- Job: a fixed tail wing that steadies a hovering underwater vehicle in pitch and ties together the free tails of its two side plates.
- Neighbours: polypropylene plates, 20 mm thick, inner faces 890 mm apart. They are unsupported for more than 200 mm ahead of the wing.
- Room, with y aft from the hull's nose and z up from the plates' foot: y 2,645 to 2,960, z 285 to 375. A vertical thruster's jet passes just ahead, and stern ducts lie below.
- Load: up to 320 N of lift, up or down, at 4 knots; the plates must not pull off the wing.
- It is fitted from the side, before the second plate goes on.
- Sea water, -10 to 45 °C on deck.
- 20 a year.

Lift acts both ways, so the section is symmetric: 205 mm chord, about 33 mm thick, with a blunt 2 mm trailing edge that survives handling. It is routed from both sides of a polypropylene slab. It floats, and its 4 mm of growth in 30 K bends the plates' free tails slightly.

As a beam on its ends it sees 320 x 890 / 8 = 36 N m, roughly 2 MPa in this section, so it can stay solid and plain.

Each end takes two 10 mm dowels, 80 mm apart, 28 mm deep in the wing. They carry lift and stop it twisting. Dowels alone would let the plates pull off, so a shoulder screw stands in each plate between them. Its head enters a 13.5 mm bore in the wing's tip, and an M4 set screw from below locks behind the head. The bores sit where the foil is thick enough to leave about 9 mm of wall.

The model, in build123d:

```python
"""Wing: x to port from the hull's middle, y aft from the wing's leading edge, z up from its mid-plane.

By the brief's datum that edge lies at y 2,672, z 338.
"""

import math
from functools import cache
from typing import NamedTuple
from build123d import *

HULL_W = 890
HALF_W = HULL_W / 2
WING_CHORD = 205
WING_EDGE = 2
WING_NOSE = ((6, 45), (22, 25), (105, 17))  # radius and angle of each arc
WING_PIN_D, WING_PIN_L, WING_PIN_YS, WING_PIN_OUT = 10, 40, (40, 120), 12
WING_TIE_Y, WING_TIE_L, WING_LOCK_L = 70, 16, 12
X, Y, Z = Vector(1, 0, 0), Vector(0, 1, 0), Vector(0, 0, 1)
SIDES = (1, -1)  # port, starboard
COARSE = {3: 0.5, 4: 0.7, 5: 0.8, 6: 1, 8: 1.25, 10: 1.5, 12: 1.75}
CLEARANCE = {3: 3.4, 4: 4.5, 5: 5.5, 6: 6.6, 8: 9, 10: 11, 12: 13.5}
SUNK = "ISO10642"
GRUB = "ISO4026"
SHOULDER = "ISO7379"
LOW_SHOULDER = "DIN923"
SHOULDERS = {(SHOULDER, 6): (8, 11, 13, 5.5), (LOW_SHOULDER, 6): (8, 9, 13, 3.1)}
SHOULDER_D, _, SHOULDER_HEAD_D, SHOULDER_HEAD_H = SHOULDERS[SHOULDER, 6]
PIN_PLAY = 0.4


def spot(place, point):
    return (place * Pos(Vector(point))).position


def heading(place, way):
    return spot(place, way) - place.position


def facing(origin, z_dir, x_dir=None):
    return Plane(origin=origin, x_dir=x_dir, z_dir=z_dir).location


class Bore(NamedTuple):
    """A drilled hole. A blind one ends in the drill's point; a thread is drawn at its major diameter."""

    at: Vector
    along: Vector
    d: float
    depth: float
    blind: bool = False
    tap: float = 0
    tap_depth: float = 0
    pitch: float = 0
    countersink: float = 0
    reamed: bool = False


def tapped(at, along, d, length, through=0, pitch=0):
    """A thread of that length, in a blind hole or in one through so much material."""
    step = pitch or COARSE[d]
    return Bore(Vector(at), Vector(along), round(d - step + 0.01, 1), through or length + 3 * step, not through, d, length, pitch)


class Screws(NamedTuple):
    """Like screws, each at a point of the clamped piece's outer face, with the way that it goes in."""

    standard: str
    d: int
    length: float
    grip: float
    seats: list

    @property
    def shoulder(self):
        return SHOULDERS.get((self.standard, self.d))

    @property
    def name(self):
        return f"{self.standard} shoulder screw {self.shoulder[0]} x {self.grip:g}, M{self.d}" if self.shoulder else f"{self.standard} M{self.d}x{self.length}"

    def on(self, *places):
        return self._replace(seats=[(spot(place, at), heading(place, way)) for place in places for at, way in self.seats])

    def within(self, place):
        return self.on(place.inverse())

    def where(self, test):
        return self._replace(seats=[(at, way) for at, way in self.seats if test(at)])

    def clear(self, depth=0):
        countersink = 2.24 * self.d if self.standard == SUNK else 0
        d = self.shoulder[0] + PIN_PLAY if self.shoulder else CLEARANCE[self.d]
        return [Bore(at, way, d, depth or self.grip, countersink=countersink) for at, way in self.seats]

    def threads(self, through=0):
        length = math.ceil(self.length - self.grip + 1.5 * COARSE[self.d])
        return [tapped(at + way * self.grip, way, self.d, min(length, through) if through > length + 6 else through or length, through) for at, way in self.seats]


def screw_pairs(standard, d, length, grip, way, points):
    """Screws on the port side, then their like to starboard."""
    flip = lambda v, side: Vector(side * Vector(v).X, Vector(v).Y, Vector(v).Z)
    return Screws(standard, d, length, grip, [(flip(point, side), flip(way, side)) for side in SIDES for point in points])


@cache
def cutter(d, depth, blind, tap, tap_depth, countersink):
    r, mouth, run_out = d / 2, (countersink or tap or d) / 2, 0 if blind else 1
    points = [(0, -1), (mouth, -1)]
    if countersink:
        points += [(mouth, 0), (r, mouth - r)]
    if tap and tap_depth >= depth:
        r = mouth
    elif tap:
        points += [(mouth, tap_depth), (r, tap_depth)]
    points += [(r, depth + run_out), (0, depth + run_out + blind * r / math.tan(math.radians(59)))]
    with BuildPart() as part:
        with BuildSketch(Plane.XZ):
            Polygon(*points, align=None)
        revolve(axis=Axis.Z)
    return part.part


def drill(bores):
    """Cuts the holes from the piece that is being built."""
    add([facing(b.at, b.along) * cutter(b.d, b.depth, b.blind, b.tap, b.tap_depth, b.countersink) for b in bores], mode=Mode.SUBTRACT)


WING_LOCKS = screw_pairs(GRUB, 4, WING_LOCK_L, 0, Z, [(HALF_W - WING_TIE_L + 2.1, WING_TIE_Y, -SHOULDER_D / 2 - WING_LOCK_L)])


def wing_outline():
    """A symmetric foil of tangent arcs, from the nose aft, with a blunt trailing edge."""
    with BuildSketch() as sketch:
        with BuildLine():
            point, way = (0, 0), Y
            for radius, angle in WING_NOSE:
                arc = JernArc(point, way, radius, -angle)
                point, way = arc @ 1, arc % 1
            TangentArc(point, (WING_CHORD, WING_EDGE / 2), tangent=way)
            Line((WING_CHORD, WING_EDGE / 2), (WING_CHORD, 0))
            mirror(about=Plane.XZ)
        make_face()
    return sketch.sketch


WING_BORES = [
    *[Bore(Vector(side * HALF_W, y, 0), X * -side, WING_PIN_D + 0.1, WING_PIN_L - WING_PIN_OUT + 1, True) for side in SIDES for y in WING_PIN_YS],
    *[Bore(Vector(side * HALF_W, WING_TIE_Y, 0), X * -side, SHOULDER_HEAD_D + 0.5, WING_TIE_L + SHOULDER_HEAD_H + 1, True) for side in SIDES],
    *[tapped(at - way * 0.5, way, WING_LOCKS.d, 10, 10) for at, way in WING_LOCKS.seats],
]
outline = wing_outline()
plane = Plane.YZ.offset(-HALF_W)
thickness = HULL_W
bores = WING_BORES

with BuildPart() as part:
    extrude(plane * outline, thickness, dir=plane.z_dir)
    if bores:
        drill(bores)

result = part.part
```
